This is the upper plate of a walking robot's foot: it carries the ankle and rests on four force sensors. Positions are (x to the rear, y) from the point under the ankle. The ankle bracket stands on it from x -35 to 26, with four M2.5 screws on a 22 mm circle at 45°. Posts 4.2 mm across rise from the sole below at (-62, ±30) and (52, ±30), through the sensors, and must slide freely. The sole is 80 mm wide, from x -74 to 66, and lies 2.5 mm below. A kicking cap has M3 screws at (-62, ±14) and a skirt that hangs down between x -74 and -72. A circuit board, 30 x 46 mm and centred at x 48, has M2.5 screws at (48, ±19); the sensors' leads must come up to it. The ankle applies up to 6 N·m sideways. Ten are needed a year, for indoor turf.

Everything mounts on one level, so a flat plate is enough: 2 mm 5052, laser-cut and painted black. Its outline follows the sole but stops at x -71.8, which leaves 0.2 mm behind the cap's skirt.

The four post holes are 4.4 mm, 0.1 mm clear all round, so the plate can press on the sensors without hanging on the posts. With the sensors 60 mm apart, 6 N·m shifts 6 / 0.06 = 100 N from one side to the other, or 50 N a sensor.

The sheet is too thin for useful threads. The bracket, cap and board holes are therefore 4.2 mm, for clinched nuts and standoffs, and the nuts' heads fit in the 2.5 mm gap below. A slot from x 26 to 33 brings the sensor leads up exactly between bracket and board. Four windows, 26 x 11 mm, lighten the plate beside the bracket and leave 5.5 mm of edge.

The model, in build123d:

```python
"""Foot plate."""

import math
from types import SimpleNamespace
from build123d import *

MX64 = SimpleNamespace(
    name="Leg", width=40.2, nose=13, tail=48.1, depth=41, flange=17, face=24, boss=25, boss_end=41, horn=28, circle=22, m=2.5, pitch=0.45,
    side_y=17.3, side_x=(-4, 18, 40), end_x=45.3, end_y=11, plug_x=28, stall=6.0, rpm=63, bearing=(6, 10, 3))         # idler on an MR106ZZ
T = 2                                   # sheet of thighs, feet, torso and forks; inside bend radius = thickness
WALL = 2                                # printed covers
CLEAR = {2: 2.2, 2.5: 2.7, 3: 3.2}
CLINCH_HOLE = 4.2
TOE, HEEL, FOOT_W = -74, 66, 80
SLEEVE_HOLE = 4.4
CELLS = [(x, s * 30) for x in (-62, 52) for s in (-1, 1)]
TOE_SCREWS = [(CELLS[0][0], s * 14) for s in (-1, 1)]
FOOT_BOARD = SimpleNamespace(size=(30, 46), holes=[(0, -19), (0, 19)], hole=CLEAR[2.5], standoff=5, x=48, ports={"cells": (-11, 0), "bus": (11, 0)})
FOOT_SLOT_X = 30                        # the cells' leads come up here, between fork and board


def outline(*corners):
    """A closed outline; a corner's third number is its radius."""
    points, marks, edges = [Vector(*c[:2]) for c in corners], [], []
    for k, (corner, p) in enumerate(zip(corners, points)):
        a, b = (points[k - 1] - p).normalized(), (points[(k + 1) % len(points)] - p).normalized()
        r, half = corner[2] if len(corner) > 2 else 0, math.radians(a.get_angle(b)) / 2
        marks.append([p + a * (r / math.tan(half)), p + (a + b).normalized() * (r / math.sin(half) - r), p + b * (r / math.tan(half))] if r else [p])
    for mark, after in zip(marks, marks[1:] + marks[:1]):
        if len(mark) == 3:
            edges.append(Edge.make_three_point_arc(*mark))
        if (after[0] - mark[-1]).length > 1e-6:
            edges.append(Edge.make_line(mark[-1], after[0]))
    return Face(Wire(edges))


def panel(x0, x1, y0, y1, r=0):
    return outline((x0, y0, r), (x1, y0, r), (x1, y1, r), (x0, y1, r))


def ring(diameter, count, start=0, centre=(0, 0)):
    angles = [math.radians(start + 360 * k / count) for k in range(count)]
    return [(centre[0] + diameter / 2 * math.cos(a), centre[1] + diameter / 2 * math.sin(a)) for a in angles]


def holes(points, diameter, mode=Mode.SUBTRACT):
    with Locations(*points):
        Circle(diameter / 2, mode=mode)


def shifted(points, dx, dy):
    return [(x + dx, y + dy) for x, y in points]


def foot_outline(toe):
    y = FOOT_W / 2
    return outline((toe, -y, 1), (HEEL - 4, -y, 3), (HEEL, -y + 6, 3), (HEEL, y - 6, 3), (HEEL - 4, y, 3), (toe, y, 1))


with BuildPart() as plate:
    with BuildSketch():
        add(foot_outline(TOE + WALL + 0.2))
        holes(CELLS, SLEEVE_HOLE)
        holes(ring(MX64.circle, 4, 45) + TOE_SCREWS + shifted(FOOT_BOARD.holes, FOOT_BOARD.x, 0), CLINCH_HOLE)
        with Locations((-20, 0)), GridLocations(32, 58, 2, 2):
            RectangleRounded(26, 11, 3, mode=Mode.SUBTRACT)
        add(panel(FOOT_SLOT_X - 4, FOOT_SLOT_X + 3, -8, 8, 2), mode=Mode.SUBTRACT)
    extrude(amount=T)

result = plate.part
```
